We need the piece between a gimbal reducer's output and the bracket that it swings, six a year, carrying 1,096 N m in use and 1,534 N m at peak. The reducer's output face, our zero, is 146 mm across with an 84 mm recess 3 mm deep, twelve M8 threads on a 110 mm circle and three M4 threads on a 130 mm circle, and its 70 mm input shaft stands 1 mm above zero and turns 160 times faster; the bracket is 16 mm thick with a 50 mm pilot hole and matching M8 clearance holes. A position-sensing tube, 40.06 mm across with a 44 mm shoulder 2 mm above zero, must turn with the output without slip, and the drive has to be complete and testable before any bracket is fitted.

Two joints have to be kept apart: drive to flange on the bench, bracket to flange later. Three countersunk M4 screws hold the flange on the reducer by itself, with their heads below the face. The twelve M8 screws then pass through bracket and flange together into the reducer.

At peak each M8 carries 1,534 / (12 × 0.055) = 2.3 kN sideways. Clamped at 16 kN with friction of 0.15 it holds 2.4 kN, so the faces don't slip, though little is left over.

It's turned from 6061-T6 bar. A 2.5 mm spigot centres it in the reducer's recess, and a 6 mm pilot, 49.96 mm across, centres the bracket. The disc between is 9 mm thick, so an M8 × 35 screw still gets 10 mm of thread.

The sensing tube is pressed into a 40 mm bore, 13 mm long, up to its shoulder. A 76 mm recess behind, its floor 2 mm above zero, clears the reducer's input shaft by 1 mm.

The part in CadQuery (millimetres):

```python
"""Output flange. The reducer's output face, zero in the brief, is at z = 35 here; z runs toward the bracket."""

import math
import cadquery as cq

LEAD_IN = 0.5
CLEAR = {3: 3.4, 4: 4.5, 5: 5.5, 6: 6.6, 8: 9}  # clearance holes by thread
SUNK_D = 9.2  # countersink for ISO 10642 M4

REDUCER_OUT_D = 146
REDUCER_OUT_Z = 35
OUTPUT_HOLES = dict(radius=55, startAngle=0, angle=360, count=12)
SPIGOT_D, SPIGOT_L = 84, 2.5  # the output flange is centred in the reducer, and has screws of its own
SPIGOT_HOLES = dict(radius=65, startAngle=15, angle=360, count=3)
FACE_OUT = 44
PILOT_D = 50
TUBE_D = 40
OUTPUT_PROFILE = [
    (38, REDUCER_OUT_Z - SPIGOT_L), (SPIGOT_D / 2 - 0.02, REDUCER_OUT_Z - SPIGOT_L, LEAD_IN), (SPIGOT_D / 2 - 0.02, REDUCER_OUT_Z),
    (REDUCER_OUT_D / 2, REDUCER_OUT_Z, LEAD_IN), (REDUCER_OUT_D / 2, FACE_OUT, LEAD_IN), (PILOT_D / 2 - 0.02, FACE_OUT),
    (PILOT_D / 2 - 0.02, FACE_OUT + 6, LEAD_IN), (TUBE_D / 2, FACE_OUT + 6), (TUBE_D / 2, REDUCER_OUT_Z + 2, LEAD_IN), (38, REDUCER_OUT_Z + 2)]


def chamfered(profile):
    """The corners of a profile of (r, z) points; a third number is a chamfer there."""
    points = []
    for k, (r, z, *size) in enumerate(profile):
        for other in (profile[k - 1], profile[(k + 1) % len(profile)]) if size else ():
            part = size[0] / math.hypot(other[0] - r, other[1] - z)
            points.append((r + (other[0] - r) * part, z + (other[1] - z) * part))
        if not size:
            points.append((r, z))
    return points


def make_output_flange():
    return (
        cq.Workplane("XZ")
        .polyline(chamfered(OUTPUT_PROFILE))
        .close()
        .revolve(360, (0, 0), (0, 1))
        .copyWorkplane(cq.Workplane("XY", origin=(0, 0, FACE_OUT)))
        .polarArray(**OUTPUT_HOLES)
        .hole(CLEAR[8], FACE_OUT - REDUCER_OUT_Z)
        .polarArray(**SPIGOT_HOLES)
        .cskHole(CLEAR[4], SUNK_D, 90, FACE_OUT - REDUCER_OUT_Z)
    )


result = make_output_flange()
```
